One arm of a robot's bin pusher has to stop short of a lowered gate, so a separate extension carries its push over the gate to the bin. It starts from an upright bracket face at x = 0, 5 mm thick with a 9 mm hole, and must touch the bin's wall at x = 68, level with the other arm; the gate's top passes 15 mm below the hole's axis, the full 55 N can fall on this side if the bin sits askew, and one is needed for each of 30 robots a year.

The push runs straight along the axis, so the simplest part is a short round bar, 68 mm long, held by one screw through the bracket. Being round, it needs no particular angle when it is tightened.

I choose a diameter of 16 mm. That clears the gate by 15 - 8 = 7 mm and leaves 4 mm of wall around an M8 thread. It also gives the bin a flat contact of about 180 mm², only 0.3 MPa at 55 N, so the rod won't dent a plastic wall.

Aluminium 6061-T6 is light on the moving arm and turns easily from bright bar. The length matters most, since it sets this side level with the other arm and keeps the bin straight; both ends are therefore faced.

The thread is 16 mm deep and only in the root, where an M8 x 16 screw engages 11 mm past the bracket. The tip stays plain, with a 0.5 mm chamfer so that no edge scrapes the bin.

CAD program (CadQuery, mm):

```python
"""Push rod. Its axis is z, which stands for the brief's x: the threaded root lies on the bracket's face at z = 0."""

import cadquery as cq

THREAD_DEPTH = {3: 8, 4: 12, 5: 12, 6: 14, 8: 16}  # blind threads
LEAD_IN = 0.5
ARM_X = 167
FAR_ARM_X = 235
PUSH_ROD_D = 16

result = (
    cq.Workplane("XY")
    .circle(PUSH_ROD_D / 2)
    .extrude(FAR_ARM_X - ARM_X)
    .faces("<Z or >Z")
    .edges()
    .chamfer(LEAD_IN)
    .cut(cq.Workplane("XY").circle(8 / 2).extrude(THREAD_DEPTH[8]))
)
```
